In a small hydraulic damper a ball valve refills each chamber. This plug closes the valve's port from outside, and controls how the ball moves.

Depths are measured inward from the face on which the plug's head seats:
- head recess 8.8 diameter;
- O-ring room 6.6 diameter, 1.4 deep, for a 5 x 1 ring;
- then M6 x 0.75 to 4.6, and a chamber of 5.2 diameter;
- ball, 4 diameter, closing a 3.2 hole whose edge lies at 8.8;
- side outlet, 3.8 diameter, centred at 6.8. The open ball must stand behind its middle.
- spring, 3 outside, 3.8 long with the ball shut, 1.4 when solid.

Pressure reaches 160 bar behind the ball. Oil inside, rain outside. Two per damper, 10,000 a year.

One turned piece does three jobs: it seals the port, guides the ball and seats the spring. Stainless 303 cuts cleanly at this size and stands the wet.

The plug reaches 6 mm in. Its nose is 5.1 across and bored 4.2, so the 4 mm ball slides in with 0.1 a side. After 1.5 mm the bore steps down to 3.2. There the ball stops, having lifted 1.9, with its centre 1.1 behind the outlet's middle. The smaller bore holds the spring, which still has 1.9 mm of length, more than its solid 1.4.

With an unbroken edge at the step, the stopped ball also shuts that smaller bore like a second seat, and no oil can get in behind it. When the flow turns, each bar that the chamber has over the bore then holds the ball open with 0.8 N (0.1 N/mm2 on 8 mm2), against a light spring: the valve can close late, and the damper gives way meanwhile. So the nose has a slot 0.8 wide, sawn 2 deep across the end. That passes the step by 0.5 and lets the oil in.

At 160 bar the O-ring's 6.6 mm circle pushes with 16 x 34 = 550 N, light work for the M6 thread. A neck of 5 mm under the head carries the ring.

The head is 8.4 across and only 1.3 high. Its 3 mm hexagon is broached 2 deep and leaves 1.6 of metal over the spring's bore.

CAD program (build123d, mm):

```python
"""Check plug. Its hollow nose guides the ball, stops it after 1.9 mm of lift behind the side outlet's middle, and seats the spring."""

import math
from build123d import *

def tan(degrees):
    return math.tan(math.radians(degrees))


UP = (0, 0, 1)
LEAD_IN = 0.4
FITTING_HEAD = 8.4
FITTING_HEAD_H = 1.3
FITTING_KEY = 3
CHECK_PLUG_L = 6
CHECK_THREAD_END = 4.6
CHECK_KEY_DEPTH = 2
CHECK_NECK_D = 5
CHECK_SEAL_W = 1.4
CAGE_D, CAGE_BORE, CAGE_DEPTH, CAGE_SPRING_D, CAGE_SPRING_DEPTH = 5.1, 4.2, 1.5, 3.2, 3.7
CAGE_SLOT_W, CAGE_SLOT_DEPTH = 0.8, 2


def outline(points, plane=Plane.XZ):
    with BuildSketch(plane) as sketch:
        with BuildLine():
            Polyline(*points, close=True)
        make_face()
    return sketch.sketch


def bore(at, along, d, depth, point=False, lead_in=0):
    """Cuts a hole from at; point: it ends in a 140 degree drill's cone."""
    mouth = [(d / 2 + lead_in, 0), (d / 2, lead_in)] if lead_in else [(d / 2, 0)]
    cutter = Solid.revolve(outline([(0, 0), *mouth, (d / 2, depth), (0, depth + point * d / 2 * tan(20))]).face(), 360, Axis.Z)
    add(Plane(at, z_dir=along) * cutter, mode=Mode.SUBTRACT)


def hexagon(across_flats, z, turn=30):
    with BuildSketch(Plane.XY.offset(z)) as sketch:
        RegularPolygon(across_flats / 2, 6, major_radius=False, rotation=turn)
    return sketch.sketch


head, neck, cage = FITTING_HEAD / 2, CHECK_NECK_D / 2, CAGE_D / 2
with BuildPart() as plug:
    revolve(outline([(0, -CHECK_PLUG_L), (cage, -CHECK_PLUG_L), (cage, -CHECK_THREAD_END), (3, 3 - cage - CHECK_THREAD_END), (3, -CHECK_SEAL_W), (neck, -CHECK_SEAL_W), (neck, 0),
                     (head, 0), (head, FITTING_HEAD_H - LEAD_IN), (head - LEAD_IN, FITTING_HEAD_H), (0, FITTING_HEAD_H)]), Axis.Z)
    bore((0, 0, -CHECK_PLUG_L), UP, CAGE_BORE, CAGE_DEPTH)
    bore((0, 0, -CHECK_PLUG_L), UP, CAGE_SPRING_D, CAGE_SPRING_DEPTH)
    with Locations((0, 0, -CHECK_PLUG_L)):  # slot past the step, which lets oil in behind the stopped ball
        Box(FITTING_HEAD, CAGE_SLOT_W, 2 * CAGE_SLOT_DEPTH, mode=Mode.SUBTRACT)
    extrude(hexagon(FITTING_KEY, FITTING_HEAD_H, 0), -CHECK_KEY_DEPTH, mode=Mode.SUBTRACT)

result = plug.part
```
